Computer, router, loudspeaker and interface board of a delivery robot, about 1.6 kg in all, sit on one shelf that lifts out as a unit. It rests on two steel rails, 30 mm wide and centred at y ±157 mm, with M4 threads at x ±123 mm; from the same centre, M4 screws from below hold the computer at (65, -60) on a 75 mm square, the router at (70, 90) ±35 mm and the loudspeaker at (-75, 90) ±26 mm along x, while the board at (-70, -50) needs M3 fixings on 90 × 60 mm and its guard on 44 × 108 mm. Uprights limit it to x 160 mm. Steel tongues, 3 mm thick and 36 mm wide, are welded on top of both rails at x -90 and 80 mm, and limit it to y ±160 mm there; 200 a year, indoors.

Aluminium sheet, 2 mm 5052-H32, is light to lift and is laser-cut with all its holes. The plate is 270 mm long and lies on both rails.

Its weak direction is the 284 mm span between them, so both ends are bent down into 16 mm lips that run across that span. The lips stop 4 mm short of each rail, and so also guide the shelf into place.

The plate is 316 mm wide, which keeps it 2 mm clear of the tongues on each side, but ends almost at the screws' centres. Four ears, 16 mm square, carry it round them. Holes of 5 mm for M4 take up the tolerance of a welded frame.

Computer, router and loudspeaker have threads of their own and need only clearance holes. Board and guard get eight 4.25 mm seats for clinched M3 standoffs and nuts, because 2 mm of aluminium is too thin to tap. The shanks measure up to 4.20 mm on the standoffs and 4.22 mm on the nuts, and must enter freely before they are pressed home; seats of 4.15 mm would be up to 0.07 mm too tight. All eight are cut to +0.05/0.

CAD program (build123d, mm):

```python
"""Electronics shelf. Lies on the long rails; its lips are bent down between them."""

from build123d import *

TUBE = 30
RAIL_Y = 157
CROSS_L = 2 * RAIL_Y - TUBE
ALU = 2  # aluminium sheet, bent at a radius of one thickness
SHELF_L = 270
SHELF_W = 316
SHELF_LIP = 16
SHELF_EAR = 16
SHELF_SCREWS = [(x, y) for x in (-123, 123) for y in (-RAIL_Y, RAIL_Y)]
COMPUTER_AT = (65, -60)
COMPUTER_SCREWS = [(x, y) for x in (-37.5, 37.5) for y in (-37.5, 37.5)]
ROUTER_AT = (70, 90)
ROUTER_SCREWS = [(-35, 0), (35, 0)]
SPEAKER_AT = (-75, 90)
SPEAKER_SCREWS = [(-26, 0), (26, 0)]
BOARD_AT = (-70, -50)
BOARD_SCREWS = [(x, y) for x in (-45, 45) for y in (-30, 30)]
GUARD_SCREWS = [(x, y) for x in (-22, 22) for y in (-54, 54)]
CLEARANCE = {3: 3.4, 4: 4.5, 5: 5.5, 6: 6.6, 8: 9, 10: 11}
WIDE_HOLE = 5  # for M4, where the shelf lies on the welded frame
CLINCH_HOLE = 4.25  # +0.05/0, for M3 shanks of up to 4.22
BASE = (Align.CENTER, Align.CENTER, Align.MIN)


def around(centre, offsets):
    return [(centre[0] + u, centre[1] + v) for u, v in offsets]


def holes(diameter, points, plane=Plane.XY, depth=None):
    """Holes in the piece that is being built, square to the plane; through all, or so deep to each side of it."""
    with Locations(*[plane.location * Pos(*p) for p in points]):
        Hole(diameter / 2, depth)


def folded(points, thickness, plane, radius=None):
    """The section of a bent sheet along its middle line; the inside radius is one thickness unless given."""
    with BuildSketch(plane) as section:
        with BuildLine():
            FilletPolyline(*points, radius=(radius or thickness) + thickness / 2)
        trace(line_width=thickness)
    return section.sketch


DEVICE_SCREWS = around(COMPUTER_AT, COMPUTER_SCREWS) + around(ROUTER_AT, ROUTER_SCREWS) + around(SPEAKER_AT, SPEAKER_SCREWS)

lip = (SHELF_L - ALU) / 2
with BuildPart() as shelf:
    extrude(folded([(-lip, -SHELF_LIP), (-lip, ALU / 2), (lip, ALU / 2), (lip, -SHELF_LIP)], ALU, Plane.XZ), amount=CROSS_L / 2 - 4, both=True)
    Box(SHELF_L - 4 * ALU, SHELF_W, ALU, align=BASE)
    with Locations(*SHELF_SCREWS):
        Box(SHELF_EAR, SHELF_EAR, ALU, align=BASE)
    holes(WIDE_HOLE, SHELF_SCREWS)
    holes(CLEARANCE[4], DEVICE_SCREWS)
    holes(CLINCH_HOLE, around(BOARD_AT, BOARD_SCREWS + GUARD_SCREWS))

result = shelf.part
```
